Culture medium drips onto the upward-facing nose of this microscope objective, and the cap must shed it, stand 70% ethanol wipes and meet a vessel before the front lens cell does. Heights are from the barrel's front end, positive toward the specimen: the barrel has an M24 x 0.5 male thread from -8.8 to -4.9 mm and a plain 23.16 mm diameter from -4.5 mm to 0, and a 21 mm ring inside it stands out to 0.5 mm; the lens cell is 17.6 mm across up to 1.9 mm, tapers at 30 degrees from the horizontal to 11.4 mm at 3.7 mm, and ends at 4.15 mm. A sleeve of 26.4 mm bore later slides on over the cap from the front and ends at -0.7 mm, vessel floors come down to 11.2 mm and need 6 mm of air, a user's grip may apply 0.3 N·m, and the yearly need is 1,500.

Drips and wiping decide the outside. The cap is turned from brass and chrome-plated, with a cone that falls from a 15.2 mm flat to 25.4 mm across, so liquid on it runs outward. A drop on the sunken lens has to be wiped off. The thread is masked from the plating.

The nose stands at 4.3 mm, 0.15 mm beyond the lens cell, so a vessel touches the cap first. That leaves 6.9 mm of air.

The sleeve has to pass over everything, so the skirt is 26.2 mm across. This leaves a 0.1 mm gap for sealant, as does the 11.6 mm hole round the 11.4 mm cell rim. To keep that second gap even, a 23.2 mm bore centres the cap on the barrel's plain diameter, with 0.02 mm of play a side. The thread only pulls the cap against the barrel's end. Over its 3.5 mm, 0.3 N·m puts 300/12 = 25 N on the locking adhesive, about 0.1 MPa.

Inside, a 21.6 mm bore clears the projecting ring. A 30 degree cone then follows the cell 0.3 mm above it and leaves at least 0.9 mm of wall under the outer cone.

The model, in OpenSCAD:

```openscad
// Nose cap. Its z = 0 is its rear edge, 8.5 mm behind the barrel's front end, and z rises toward the specimen.
// SHOULDER_Z, NOSE_Z, CAP_Z and CARRIER_L count from the barrel's rear end.

$fn = 96;

SHOULDER_Z = 5;
NOSE_Z = SHOULDER_Z + 51.8;
EDGE = 0.2;   // broken edges
CLEAR = 0.2;  // play where nothing is centred
RELIEF = 1;
NOSE_THREAD = 24;
CAP_Z = 44;
CARRIER_L = 52.5;
REGISTER_D = 23.2;
CAP_D = 25.4;
CAP_FLAT = 15.2;
CAP_MOUTH = 13.4;
CAP_HOLE = 11.6;
SKIRT_D = 26.2;
CAP_L = NOSE_Z - CAP_Z;
CAP_CONE_H = 3.4;
CAP_BAND_H = 1.1;
CAP_STEP_H = 0.4;
CAP_THREAD_L = 4.5;
CAP_BORE = 21.6;
CAP_LIP = 0.35;
CAP_SLOPE = 30;
RIM_SUNK = 0.15;

// Half section of a turned piece. Outlines are [diameter, z], recesses [diameter, from, to].
module section(outside, inside, recesses = []) {
    difference() {
        polygon([
            for (p = outside) [p[0] / 2, p[1]],
            for (i = [len(inside) - 1 : -1 : 0]) [inside[i][0] / 2, inside[i][1]]
        ]);
        for (r = recesses)
            translate([0, r[1]])
                square([r[0] / 2, r[2] - r[1]]);
    }
}

BAND_Z = CAP_L - CAP_CONE_H - CAP_BAND_H;
CAP_OUT = [
    [SKIRT_D - 2 * EDGE, 0], [SKIRT_D, EDGE], [SKIRT_D, BAND_Z - CAP_STEP_H], [CAP_D, BAND_Z],
    [CAP_D, CAP_L - CAP_CONE_H], [CAP_FLAT, CAP_L]
];
CAP_IN = [
    [NOSE_THREAD, 0], [NOSE_THREAD, CAP_THREAD_L], [REGISTER_D, CAP_THREAD_L], [REGISTER_D, CARRIER_L - CAP_Z],
    [CAP_BORE, CARRIER_L - CAP_Z], [CAP_BORE, CAP_L - CAP_LIP - (CAP_BORE - CAP_HOLE) / 2 * tan(CAP_SLOPE)],
    [CAP_HOLE, CAP_L - CAP_LIP], [CAP_HOLE, CAP_L - RIM_SUNK], [CAP_MOUTH, CAP_L]
];
CAP_RECESSES = [[NOSE_THREAD + CLEAR, CAP_THREAD_L - RELIEF, CAP_THREAD_L]];

module cap() {
    rotate_extrude()
        section(CAP_OUT, CAP_IN, recesses = CAP_RECESSES);
}

cap();
```
